- 30,000 a year, for the tilting seat of a wall-mounted outdoor camera.
- Datum: the tilt pivot, a horizontal axis; rear is toward the camera's back.
- Hinge below: two upright cheeks, 24 mm apart outside, rounded at 4.3 mm about the pivot. M4 screws with 8 mm washers enter from each side and clamp this part against them.
- A flat cap lies 7.5 mm below the pivot. Its edge slopes away from 32.3 mm behind the pivot, and a gutter 8 wide and 1 deep runs rearward along its middle. This part must swing 20 degrees up and 35 down above it, and come to rest on cap or hinge beyond that.
- Camera: flat base with two 1/4-20 UNC sockets, 25 mm apart fore and aft, the front one above the pivot. The screws enter from below, with heads 9.6 mm across and 2.5 high.
- Load: 44 N, three times the camera's weight, which may hang on the rear screw alone.
- Rain and sun.

The part is a saddle: a flat seat with two cheeks bent down outside the hinge. It is stamped from 1.5 mm DC01, then painted black.

The cheeks are 24.3 mm apart inside, so they slip over the hinge and close up when the screws are tightened. Their lower corners have a 6.5 mm radius, which keeps the lower edge within 7.5 mm of the pivot as the plate swings over the cap.

The seat's top lies 6.9 mm above the pivot. Its underside clears the hinge's rounded cheeks by 1.1 mm, and the front screw's head fits between them.

Behind the cheeks a tongue runs to 32.6 mm. One 6.6 mm hole lies in the saddle at 0.3 mm, the other in the tongue at 25.3 mm. The tongue's weakest section is its neck, 18.4 mm wide. With 44 N on the rear hole, 17.8 mm away, it sees 783 / 6.9 = 113 MPa, under the 140 MPa at which soft sheet may start to yield. The tongue's end meets the cap at 23 degrees up.

The model, in CadQuery:

```python
"""Camera plate."""

import cadquery as cq

FOOT_HALF = 12
PIVOT_HOLE = 4.3
TILT_T, TILT_BEND = 1.5, 1.2
CHEEK_PLAY = 0.15  # for the scatter of the bends and the paint; the pivot screws draw it shut
TILT_HALF = FOOT_HALF + CHEEK_PLAY + TILT_T
FACE_Z, CHEEK_HALF = 6.9, 7.5
CHEEK_LOW, CHEEK_ROUND = -6.5, 6.5
TILT_TAIL = 32.6
TILT_TONGUE = [(CHEEK_HALF, 9.2, 0.8), (9.3, 9.2, 0.8), (9.3, 12.3, 0.8), (TILT_TAIL, 12.3, 1.5)]
CAMERA_HOLES, CAMERA_HOLE = (0.3, 25.3), 6.6  # for 1/4-20 UNC


def mirrored(corners):
    """A whole outline from its half at +y."""
    return corners + [(x, -y, r) for x, y, r in reversed(corners)]


def arch(half, top, radius):
    """A block as long as the cheeks are wide, from their low end to top, with its upper edges rounded."""
    return (
        cq.Workplane("XY", origin=(0, 0, CHEEK_LOW))
        .box(2 * CHEEK_HALF, 2 * half, top - CHEEK_LOW, centered=(True, True, False))
        .edges("|X and >Z")
        .fillet(radius)
    )


knee = TILT_BEND + TILT_T
flat = TILT_HALF - knee

cheeks = (
    arch(TILT_HALF, FACE_Z, knee)
    .cut(arch(TILT_HALF - TILT_T, FACE_Z - TILT_T, TILT_BEND))
    .edges("|Y and <Z")
    .fillet(CHEEK_ROUND)
)
pivot = cq.Workplane("XZ").circle(PIVOT_HOLE / 2).extrude(TILT_HALF + 1, both=True)

face = mirrored([(-CHEEK_HALF, flat, 0), (CHEEK_HALF, flat, 0), *TILT_TONGUE])
tongue = (
    cq.Workplane("XY", origin=(0, 0, FACE_Z - TILT_T))
    .polyline([(x, y) for x, y, _ in face])
    .close()
    .extrude(TILT_T)
)
for x, y, radius in face:
    if radius:
        corner = cq.selectors.NearestToPointSelector((x, y, FACE_Z - TILT_T / 2))
        tongue = tongue.edges("|Z").edges(corner).fillet(radius)

camera = (
    cq.Workplane("XY")
    .pushPoints([(x, 0) for x in CAMERA_HOLES])
    .circle(CAMERA_HOLE / 2)
    .extrude(FACE_Z + 1)
)

result = cheeks.cut(pivot).union(tongue).cut(camera)
```
